Behind the motor in a robot's wrist, two plugs and their cables need a lid that a fitter can take off. Distances are to the rear of the tilt axis.

- The housing's rear face is at 98 mm. It is a ring 160 mm across outside and 132 mm inside, with four M5 threads on a 146 mm circle at 45° to the tilt axis.
- A rubber gasket 1.2 mm thick, as squeezed, lies between.
- The plugs reach back to 107 mm. The cables leave them sideways and do not pass through the lid.
- The head swings past fixed buffers, so every point of the lid must stay within 155 mm of the tilt axis.
- Keep out water jets, short immersion and weld spatter (IP65 and IP67).

1,500 are needed each year.

This lid has to clear the plugs and stay inside the swing limit. It is a shallow round cap, 160 mm across and 24 mm high, with a 12 mm radius round its rear edge. The rounded edge swings at about 142 mm from the tilt axis, 13 mm inside the limit.

It is gravity die cast in aluminium A356 with 5 mm walls and 3° of draft. The shape draws straight from the die, and only the sealing rim is faced.

On its gasket the cap's inner face lies at 118 mm, 11 mm behind the plugs, so nothing presses on them.

Four M5 screws clamp 10 mm of metal. Their heads sit in pockets open to the side, below the rear face, so they add nothing to the swing. Inside, the wall follows round each pocket, which keeps the screws outside the sealed room.

The model, in build123d:

```python
"""Tilt cover. The tilt axis is y and x points forward, so the rear lies at -x. The gasket is left out: the cap is drawn 1.2 mm forward of its place."""

import math
from typing import NamedTuple
from build123d import *

STOCK = 3  # on cast iron faces that are machined
COVER_STOCK, COVER_DRAFT = 1.5, 3  # of die castings
PITCH = {3: 0.5, 4: 0.7, 5: 0.8, 6: 1, 8: 1.25, 10: 1.5, 12: 1.75, 16: 2, 20: 2.5, 24: 3}
TAP_DRILL = {3: 2.5, 4: 3.3, 5: 4.2, 6: 5, 8: 6.8, 10: 8.5, 12: 10.2, 16: 14, 20: 17.5, 24: 21}
CLEARANCE = {3: 3.4, 4: 4.5, 5: 5.5, 6: 6.6, 8: 9, 10: 11, 12: 13.5, 16: 17.5}
CAP_HEAD = {3: (5.5, 2.5), 4: (7, 3), 5: (8.5, 4), 6: (10, 5), 8: (13, 6), 10: (16, 8), 12: (18, 10), 16: (24, 14)}  # ISO 4762: head, key
X, Y, Z = Vector(1, 0, 0), Vector(0, 1, 0), Vector(0, 0, 1)


def polar(r, degrees):
    return r * math.cos(math.radians(degrees)), r * math.sin(math.radians(degrees))


def spaced(count, first=0.0):
    return [first + 360 * k / count for k in range(count)]


def spot(at, up, x=None):
    """A place on a face: its z points out of the work."""
    return Plane(Vector(at), x or (Y if abs(up.X) > 0.9 else X), up).location


def circle_of(centre, r, angles):
    return [centre * Pos(*polar(r, a)) for a in angles]


def joined(arcs):
    """A face bounded by arcs (start, middle, end) and the lines between them."""
    edges = []
    for (a, mid, b), following in zip(arcs, arcs[1:] + arcs[:1]):
        if (a - b).length > 1e-6:
            edges.append(Edge.make_three_point_arc(a, mid, b))
        if (b - following[0]).length > 1e-6:
            edges.append(Edge.make_line(b, following[0]))
    return Face(Wire(edges))


def outline(corners, inset=0.0):
    """A polygon of corners (x, y) or (x, y, radius), moved in by inset."""
    points = [Vector(*c[:2]) for c in corners]
    hand = math.copysign(1, sum(a.cross(b).Z for a, b in zip(points, points[1:] + points[:1])))
    arcs = []
    for k, p in enumerate(points):
        u, v = (p - points[k - 1]).normalized(), (points[(k + 1) % len(points)] - p).normalized()
        turn = math.atan2(u.cross(v).Z, u.dot(v))
        inward = (Z.cross(u) + Z.cross(v)).normalized() * hand
        p = p + inward * (inset / math.cos(turn / 2))
        side = math.copysign(1, turn * hand)
        r = max(corners[k][2] - inset * side, 1.5) if len(corners[k]) > 2 else 0
        leg = r * math.tan(abs(turn) / 2)
        arcs.append((p - u * leg, p + inward * (side * r * (1 / math.cos(turn / 2) - 1)), p + v * leg))
    return joined(arcs)


def belt(circles, inset=0.0):
    """The outline that wraps circles (x, y, radius) anticlockwise; a negative radius is a hollow."""
    normals = []
    for a, b in zip(circles, circles[1:] + circles[:1]):
        run = Vector(b[0] - a[0], b[1] - a[1])
        normals.append(math.atan2(run.Y, run.X) - math.acos((a[2] - b[2]) / run.length))
    arcs = []
    for k, (x, y, r) in enumerate(circles):
        sweep = (normals[k] - normals[k - 1]) % math.copysign(2 * math.pi, r)
        arcs.append([Vector(x, y) + Vector(*polar(r - inset, math.degrees(normals[k - 1] + sweep * f))) for f in (0, 0.5, 1)])
    return joined(arcs)


def oblong(x0, x1, y0, y1, r=0):
    return [(x, y, r)[: 3 if r else 2] for x, y in ((x0, y0), (x1, y0), (x1, y1), (x0, y1))]


def disc(x, y, r):
    return Pos(x, y) * Face(Wire.make_circle(r))


def level(axis, at):
    """The sketch plane across an axis: (y, z) across X, (x, z) across Y, (x, y) across Z."""
    return Plane.YZ.offset(at) if axis == X else Plane.XZ.offset(-at) if axis == Y else Plane.XY.offset(at)


def pad(sketch, axis, start, end, draft=0, edge=0, foot=0):
    """A sketch extruded from start to end with draft, its far edge and its foot rounded."""
    face, way = level(axis, start) * sketch, axis * (end - start)
    face = face if face.normal_at().dot(way) > 0 else -face
    solid = Solid.extrude_taper(face, way, draft) if draft else Solid.extrude(face, way)
    for r, at in ((edge, end), (foot, start)):
        if r:
            solid = solid.fillet(r, [e for e in solid.edges() if all(abs((e @ t).dot(axis) - at) < 1e-3 for t in (0, 0.5, 1))])
    return solid


def spun(corners, at=Location()):
    """A profile of corners (r, z) or (r, z, radius), revolved about the z of a place."""
    return at * Solid.revolve(Plane.XZ * outline(corners), 360, Axis.Z)


def boss(at, d, below, above, edge=3):
    """A round cast boss with draft."""
    return spun([(0, -below), (d / 2 + 0.05 * (below + above), -below), (d / 2, above, edge), (0, above)], at)


def cut(*tools):
    add(list(tools), mode=Mode.SUBTRACT)


class Rim(NamedTuple):
    """A sealing face round an outline, which shape(inset) gives: it is milled from one inset to another."""

    shape: object
    axis: Vector
    at: float
    way: int
    insets: tuple
    boss: float = 0  # across a boss in the middle, which stands above the face

    def solid(self):
        face = self.shape(self.insets[0])
        return pad(face - disc(0, 0, self.boss / 2) if self.boss else face, self.axis, self.at, self.at + self.way * 2 * STOCK)


class Drilled(NamedTuple):
    """A drilled hole, perhaps tapped, reamed or countersunk; depth is that of the full diameter."""

    at: Location
    d: float
    depth: float
    tap: float = 0
    thread: float = 0
    pitch: float = 0
    ream: bool = False
    sink: float = 0

    def solid(self):
        r, mouth = self.d / 2, (self.tap or self.d) / 2
        top = [(self.sink / 2, 0), (mouth, mouth - self.sink / 2)] if self.sink else [(mouth, 0)]
        thread = [(mouth, -self.thread), (r, -self.thread)] if self.tap else []
        return spun([(0, 0), *top, *thread, (r, -self.depth), (0, -self.depth - 0.3 * self.d)], self.at)


def tapped(at, size, thread, pitch=0):
    step = pitch or PITCH[size]
    return Drilled(at, size - pitch if pitch else TAP_DRILL[size], thread + math.ceil(2 * step), size, thread, pitch)


class Screws(NamedTuple):
    """A set of like screws, those from M10 up of class 12.9: each spot is the seat of a head, grip what they clamp."""

    size: int
    length: int
    grip: float
    spots: list

    def clear(self, start=0.0, sink=0):
        return [Drilled(s * Pos(0, 0, -start), CLEARANCE[self.size], self.grip - start + 1, sink=sink) for s in self.spots]

    def tapped(self, through=0):
        reach = through + 2 * PITCH[self.size] + 1 if through else self.length - self.grip + 1.5 * PITCH[self.size]
        return [tapped(s * Pos(0, 0, -self.grip), self.size, math.ceil(reach)) for s in self.spots]

    def seen(self, place):
        return self._replace(spots=[place * s for s in self.spots])


def machine(*features):
    for group in features:
        cut(*[f.solid() for f in group])


FLIP = Rot(180, 0, 0)
TILT_BACK = -98
TILT_BARREL = 80
TILT_COVER_SCREWS = Screws(5, 20, 10, circle_of(spot((TILT_BACK - 10, 0, 0), -X), 73, spaced(4, 45)))


class Cover(NamedTuple):
    """A die-cast shell on the outline shape(inset), from its rim to its top, with a pocket for each screw head."""

    shape: object
    axis: Vector
    rim: float
    top: float
    edge: float
    screws: Screws
    wall: float = 6
    draft: float = COVER_DRAFT
    dowels: list = []

    @property
    def way(self):
        return 1 if self.top > self.rim else -1

    @property
    def parting(self):
        return self.rim - self.way * COVER_STOCK

    @property
    def ceiling(self):
        return self.top - self.way * self.wall

    @property
    def face(self):
        return Rim(self.shape, self.axis, self.rim, -self.way, (-20, self.wall + 20))

    def pocket(self, seat, grow, start):
        """Room for a head, open to the side where it lies near the edge."""
        plane = level(self.axis, 0)
        centre, r = plane.to_local_coords(seat.position), CAP_HEAD[self.screws.size][0] / 2 + 1.2 + grow
        centre = Vector(centre.X, centre.Y)
        gap, nearest, _ = self.shape(0).outer_wire().distance_to_with_closest_points(centre)
        mouth = nearest + (nearest - centre).normalized() * 6
        near_edge = gap < CAP_HEAD[self.screws.size][0] + 8 and self.shape(0).is_inside(centre)
        sketch = belt([(centre.X, centre.Y, r), (mouth.X, mouth.Y, r + 3)]) if near_edge else disc(centre.X, centre.Y, r)
        return pad(sketch, self.axis, start, self.top + self.way * 15, -COVER_DRAFT)

    def shell(self):
        lugs = [boss(s, CAP_HEAD[self.screws.size][0] + 5, self.screws.grip + COVER_STOCK, 0, 1) for s in self.screws.spots] + [boss(s, 16, COVER_STOCK, 17) for s in self.dowels]
        pockets = [self.pocket(s, 0, s.position.dot(self.axis)) for s in self.screws.spots]
        return pad(self.shape(0), self.axis, self.parting, self.top, self.draft, self.edge) + lugs - pockets

    def hollow(self):
        room = pad(self.shape(self.wall), self.axis, self.parting, self.ceiling, self.draft, max(self.edge - self.wall, 2))
        return room - [self.pocket(s, 4, self.parting) for s in self.screws.spots] - [self.post(s, 16) for s in self.dowels]

    def post(self, at, d, stock=COVER_STOCK):
        """A boss that hangs from the ceiling down to a place whose z points at the top."""
        return boss(at * FLIP, d, abs(self.top - at.position.dot(self.axis)), stock, 1)

    def ribs(self, seat, ends, thick, foot):
        """They hang from the ceiling down to a level, and run from a bearing's seat to other places."""
        start, *ends = (tuple(level(self.axis, 0).to_local_coords(s.position))[:2] for s in (seat, *ends))
        return [pad(belt([(*start, thick / 2), (*end, thick / 2)]), self.axis, foot, self.top, -COVER_DRAFT) for end in ends]

    def notch(self, x0, x1, half, top):
        """A way for the cables through an end wall."""
        return pad(outline(oblong(x0, x1, -half, half, 3)), self.axis, self.parting, top, COVER_DRAFT)


def make_cover(cover, outer, room, *features):
    with BuildPart() as piece:
        add(outer)
        cut(room)
        machine([cover.face], *features)
    return piece.part


TILT_COVER = Cover(lambda inset: disc(0, 0, TILT_BARREL - inset), X, TILT_BACK, -122, 12, TILT_COVER_SCREWS, 5)

result = make_cover(TILT_COVER, TILT_COVER.shell(), TILT_COVER.hollow(), TILT_COVER_SCREWS.clear())
```
